The cover of an 18 kg benchtop instrument is 1.5 mm sheet, bent into a top and two sides 360 mm wide and 170 high outside, with an outside radius of 2.5 mm at the bends; its open rear end would rack when the machine is lifted. Stiffen that end and carry a removable rear panel, 356 × 168 mm and 1.5 thick, which finishes flush with the cover's rear edge and takes M4 screws 167 mm to each side of the middle, 25 and 145 mm above the lower edge. The last wires are joined through this end, so 300 mm of width must stay free up to a height of 140, and a floor tray's rim, 14 mm high, stands 5 mm in from the rear edge; the instrument is used indoors and 200 are built a year.

A sheet bent into a U racks because only its 1.5 mm thickness resists at the bends. A flat frame set across the end resists in its own plane, so thin material is enough: 1.5 mm DC01, laser cut, without a single bend.

It measures 357 × 168.5 mm and fits inside the cover, to which it is welded before both are powder coated. Legs and top rail are 18.5 mm wide. That leaves an opening 320 mm wide and 150 mm high for hands and wires. There is no lower rail.

The frame sits 1.5 mm in, so that the panel ends flush, and stays 2 mm clear of the tray.

A thread cut in 1.5 mm sheet would have two turns of M4. The four holes are therefore 5.4 mm, for pressed-in nuts that bear repeated opening.

The model, in build123d:

```python
"""Rear frame."""

from build123d import *

WIDTH = 360
HEIGHT = 170
SHEET, BEND_R = 1.5, 1.5  # sheet thickness; the two together round the opening's corners
FOLD = SHEET + BEND_R
CORNER_R = 2.5
REAR_FRAME_W, REAR_SCREW_PITCH = 20, (334, 120)
CLINCH = {2.5: (4.2, 6.3, 1.5), 3: (4.2, 6.3, 1.5), 4: (5.4, 7.9, 2), 5: (6.4, 8.7, 2)}  # hole, body, height
CUT = Mode.SUBTRACT


def cabinet_outline(inset=0):
    """The cabinet from the front, less the inset at its top and sides."""
    with BuildSketch() as outline:
        Rectangle(WIDTH - 2 * inset, HEIGHT - inset, align=(Align.CENTER, Align.MIN))
        fillet(outline.vertices().group_by(Axis.Y)[-1], CORNER_R - inset)
    return outline.sketch


def grid(at, pitch):
    return [(at[0] + i * pitch[0] / 2, at[1] + j * pitch[1] / 2) for i in (-1, 1) for j in (-1, 1)]


REAR_HOLES = grid((0, HEIGHT / 2), REAR_SCREW_PITCH)

with BuildPart() as frame:
    with BuildSketch() as outline:
        add(cabinet_outline(SHEET))
        RectangleRounded(WIDTH - 2 * REAR_FRAME_W, 2 * (HEIGHT - REAR_FRAME_W), FOLD, mode=CUT)
        fillet(outline.vertices().group_by(Axis.Y)[0], 2)
        with Locations(*REAR_HOLES):
            Circle(CLINCH[4][0] / 2, mode=CUT)
    extrude(amount=SHEET)

result = frame.part
```
